- Carries 32.5 A continuously along the underside of a power supply's circuit board, past a group of rectifiers.
- Datum: the board's underside, midway between two plated holes. The holes are 3.0 mm in diameter and 27 mm apart; the board is 1.6 mm thick.
- Rectifier packages up to 1.2 mm tall lie between the holes.
- Near the middle it passes between transformer pins that leave a gap 4.8 mm wide.
- The case's floor, with insulating film on part of it, lies at least 6.9 mm below the board.
- It is soldered in after everything else, and nothing may stand out of the board's top.
- Two per unit: 200,000 a year.

Laid flat, a strip with enough copper would fill the gap between the pins, so the bar stands on edge. It is 2 mm thick and 4.6 mm deep, or 9.2 mm². That is 3.5 A/mm² and only about 0.05 W lost between the holes.

Blanked from 2 mm copper, it needs no bends; tinning comes afterwards, for soldering. The profile is an arch. Its underside reaches 6.2 mm below the board and stays at least 0.7 mm off the floor and its film. The upper edge keeps 1.6 mm from the board and clears the rectifiers.

Each foot is 3.6 mm wide and stands on the solder side, which sets the height without a jig. A 2 mm peg rises from it. Its square section measures 2.8 mm across the corners and enters the 3 mm hole. At 1.5 mm it ends just below the board's top face.

CAD program (FreeCAD, mm):

```python
"""Bus bar. An arch over the rectifiers; its feet stand on the solder side, with a peg in a plated hole.

Drawn lying on its side: y points up through the board, whose underside is y = 0, and z runs across the bar's thickness.
"""

import FreeCAD as App
import Part
from FreeCAD import Vector

BAR_SPAN = 27
BAR_T = 2
BAR_DROP = 6.2
BAR_FOOT = 3.6
BAR_ARCH = 1.6
BAR_PEG = (2, 1.5)
BAR_HALF = [(BAR_SPAN / 2 + u / 2, z) for u, z in [(-BAR_FOOT, -BAR_ARCH), (-BAR_FOOT, 0), (-BAR_PEG[0], 0), (-BAR_PEG[0], BAR_PEG[1]),
                                                   BAR_PEG, (BAR_PEG[0], 0), (BAR_FOOT, 0), (BAR_FOOT, -BAR_DROP)]]


def mirrored(half):
    return [(-u, v) for u, v in reversed(half)] + half


points = [Vector(x, y, -BAR_T / 2) for x, y in mirrored(BAR_HALF)]
outline = Part.makePolygon(points + [points[0]])
bar = Part.Face(outline).extrude(Vector(0, 0, BAR_T))

result = bar
Part.show(result)
```
